Please design the tube that lets a pool hose turn freely on top of a suction cleaner. One per cleaner, 30,000 a year.

Measure upward from the top of a plastic thrust washer, 40 to 55.4 mm across, that it stands on. A fixed collar keeps it down: its inner lip begins 3 mm up, with a bore of 47.8 mm, and it ends 15 mm up.

Above that comes the hose connector, a twist lock that we can't change. Its mouth is 24 mm up, its bore is 41 mm, and an inner step lies 39.8 mm up. It wants a 40.7 mm spigot with a 35.4 mm bore and two opposite 5 mm pins, 31 mm up, reaching 23.6 mm from the axis. Locking takes a 25 degree turn.

Up to 10 m³/h of water passes through. At 0.3 bar the suction presses the tube down with about 39 N, and it must still turn when the hose tugs. Expect sand, chlorine and sun.

Turning easily under 39 N is the point, so the tube is acetal, which slides well on a plastic washer even when wet. It must be a light-stabilised grade, because plain acetal chalks and cracks in the sun.

A flange 52.4 mm across and about 2.5 mm thick spreads the load on the washer. It has about 0.4 mm of height in all under the collar's lip: enough for grit, too little to rattle. The barrel above is 47.2 mm, 0.3 mm a side inside the collar.

The lock sets the top: a 40.7 mm spigot that ends 0.3 mm short of the connector's step, with a chamfer to lead it in. The pins taper by 2°, so they leave the mould cleanly.

Inside, the bore starts at 41.8 mm and narrows to 35 mm, then opens to 35.4 mm at the top, with no ledge where leaves could gather. That also keeps the wall between about 2.6 and 3 mm over most of its length.

The mould splits along the axis and opens in line with the pins, so neither pin needs a slide. A core from each end forms the bore.

The model, in FreeCAD:

```python
"""Swivel tube, upright along Z. The top of the thrust washer is at z = 191; the tube is drawn 0.1 mm above it."""

import math
import FreeCAD as App
import Part
from FreeCAD import Vector

SIDES = (1, -1)  # right, left
NECK_R = 23.6
NECK_Z = 190
TUBE_R = 20.5
SPIGOT_R = 20.35
BORE_R = 17.7
LOCK_PIN_D = 5
REGULATOR_Z = 215
LOWER_PIN_Z = 222
SWIVEL_BORE = [(NECK_R - 2.7, NECK_Z + 1.1), (NECK_R - 2.9, 209), (BORE_R - 0.2, REGULATOR_Z - 1.5), (BORE_R, 230.5)]


def profile(points):
    """A half section (radius, z), to revolve about Z."""
    return Part.Face(Part.makePolygon([Vector(r, 0, z) for r, z in [*points, points[0]]]))


def peg(at, way, d, length, draft=0.5):
    """A pin, boss or hole that narrows from its root by the draft."""
    return Part.makeCone(d / 2, d / 2 - length * math.tan(math.radians(draft)), length, Vector(*at), Vector(*way))


def lock_pins(z):
    return [peg((s * (TUBE_R - 1.5), 0, z), (s, 0, 0), LOCK_PIN_D, 4.6, 2) for s in SIDES]


tube = profile([
    *SWIVEL_BORE[::-1],
    (26.2, NECK_Z + 1.1),
    (26.2, NECK_Z + 3.6),
    (NECK_R, NECK_Z + 3.7),
    (NECK_R, 210),
    (SPIGOT_R, REGULATOR_Z - 0.5),
    (SPIGOT_R, 229.5),
    (TUBE_R - 0.6, 230.5),
]).revolve(Vector(0, 0, 0), Vector(0, 0, 1), 360)
tube = tube.multiFuse(lock_pins(LOWER_PIN_Z)).removeSplitter()

result = tube
Part.show(result)
```
